Each end of a switch handle's hollow grip, moulded in PA6-GF30, has to be closed flush and for good, which takes two caps a handle and 8,000 a year. The grip ends in a recess 32.5 x 15.5 mm with fully rounded ends, 3 mm deep, whose floor is a ledge round an opening of 30 x 13 mm. The end is in plain view and under the user's hand, which may press on it with 220 N.

PA6 is the same polymer as the grip's, so the cap can be welded in by ultrasound and needs no clip or glue. The weld is a shear joint, which needs some 0.3 mm of overlap a side to melt. The cap is therefore moulded 0.58 mm larger than the recess each way, 33.08 x 16.08 mm, which gives 0.29 mm a side. A cap only 0.08 mm larger would have 0.04 mm a side and would not weld soundly. A 0.5 mm chamfer leads it in: the cap's foot is 32.08 x 15.08 mm, and enters the recess.

The cap is 3 mm deep, as the recess is, but hollow behind: a 1.5 mm face with a 1.5 mm rim that stands on the ledge. A solid cap would be twice as thick in the middle and could show sink marks. A hand's 220 N spread over the opening make 0.62 MPa, and the face bends at 0.75 x 0.62 x (13.1/1.5)² = 35 MPa, which PA6 bears.

The gate sits on a small pip in the hollow, so the visible face has no gate mark.

The model, in OpenSCAD:

```openscad
// Handle cap.

$fn = 96;

CHAMFER = 0.5;
GRIP = [18, 35];
GRIP_WALL = 2.5;
CAP_T = 1.5;
CAP_SEAT = 3;
DRAFT = 1;
eps = 0.01;

// as moulded: 0.58 larger than the recess each way, which the shear joint melts away
size = [for (outer = [GRIP[1], GRIP[0]]) outer - GRIP_WALL + 0.58];
pocket = CAP_SEAT - CAP_T;

function inset(size, d) = [for (outer = size) outer - 2 * d];

// Slot of overall length and width, long along y; its wall moves out by grow over the height.
module slot(size, h, grow = 0) {
    hull()
        for (s = [-1, 1])
            translate([0, s * (size[0] - size[1]) / 2, 0])
                cylinder(h = h, r1 = size[1] / 2, r2 = size[1] / 2 + grow);
}

module body() {
    hull() {
        slot(inset(size, CHAMFER), CHAMFER, CHAMFER);
        translate([0, 0, CHAMFER])
            slot(size, CAP_SEAT - CHAMFER);
    }
}

module cap() {
    difference() {
        body();
        translate([0, 0, -eps])
            slot(inset(size, CAP_T - eps * tan(DRAFT)),
                 pocket + eps, -(pocket + eps) * tan(DRAFT));
    }
    // pip for the gate
    cylinder(h = pocket + eps, r1 = CAP_T / 2,
             r2 = CAP_T / 2 + (pocket + eps) * tan(DRAFT));
}

// Sketch in y and z; extrudes toward +x.
translate([-CAP_SEAT, 0, 0])
    rotate([90, 0, 90])
        cap();
```
